Plastic hoods over a robot's elbow motors are held at their far ends by slim posts, three of this length on each of 1,500 robots, or 4,500 a year. A post starts at an M8 thread, 15 mm deep, in a machined iron face and ends 200 mm above that face, where on two of the three an M5 × 12 screw comes through 3 mm of hood, and the third enters a moulded socket that narrows from 11.9 to 11.5 mm; shaking puts up to 20 N sideways on its tip. It stands close beside a motor, where as little as 14 mm of width is free under the hood and no spanner reaches the foot; until the hood is on, the side away from the motor is open. The air may be damp.

At 4,500 a year this is bar work: free-cutting steel, turned and zinc-plated. I use 11.1 mm (7/16 inch) bar, which fits the socket, and leave its outside as drawn, so only the ends and a cross hole are machined.

The foot is an M8 stud 13 mm long, with a 6 mm relief behind the thread so that the shoulder pulls flat onto the iron. The shoulder then carries the side load, and the thread only holds it down. At the foot 20 N × 200 mm = 4 Nm bends the bar with 4,000 / 135 = 30 MPa. About the shoulder's edge, 5 mm from the axis, the same 4 Nm pulls on the stud with 800 N, or 28 MPa in the relief. Tightened with 2 Nm, the stud already holds some 1,200 N, so the post doesn't rock.

The tip has an M5 thread 12 mm deep; the screw reaches 9 mm into it. Since no spanner gets to the foot, a 3 mm cross hole 25 mm below the tip takes a hardened pin to tighten the post, half a turn at a time, before the hood goes on. The 2 Nm bends the pin with 2,000 / 2.65 = 755 MPa, too much for a soft one.

CAD program (CadQuery, mm):

```python
"""Hood post."""

import cadquery as cq

LEAD_IN = 0.5
POST_D, POST_THREAD = 11.112, 8  # 7/16 inch bar
POST_LENGTH = 200
TAP_D, TAP_PITCH, TAP_DEPTH = 5, 0.8, 12
TAP_DRILL = 4.2
TOMMY_HOLE = (6, 0, POST_LENGTH - 25)

# Half section (radius, z), with a lead-in at the outer corners
profile = [
    (0, -13),
    (POST_THREAD / 2 - LEAD_IN, -13),
    (POST_THREAD / 2, -13 + LEAD_IN),
    (POST_THREAD / 2, -3),
    (3, -3),
    (3, 0),
    (POST_D / 2 - LEAD_IN, 0),
    (POST_D / 2, LEAD_IN),
    (POST_D / 2, POST_LENGTH - LEAD_IN),
    (POST_D / 2 - LEAD_IN, POST_LENGTH),
    (0, POST_LENGTH),
]

post = cq.Workplane("XZ").polyline(profile).close().revolve(360, (0, 0), (0, 1))

# Tapped hole, drilled three pitches deeper
post = (
    post.faces(">Z")
    .workplane(origin=(0, 0, POST_LENGTH))
    .cboreHole(TAP_DRILL, TAP_D, TAP_DEPTH, TAP_DEPTH + 3 * TAP_PITCH)
)

tommy_hole = cq.Workplane("YZ", origin=TOMMY_HOLE).circle(3 / 2).extrude(-12)

result = post.cut(tommy_hole)
```
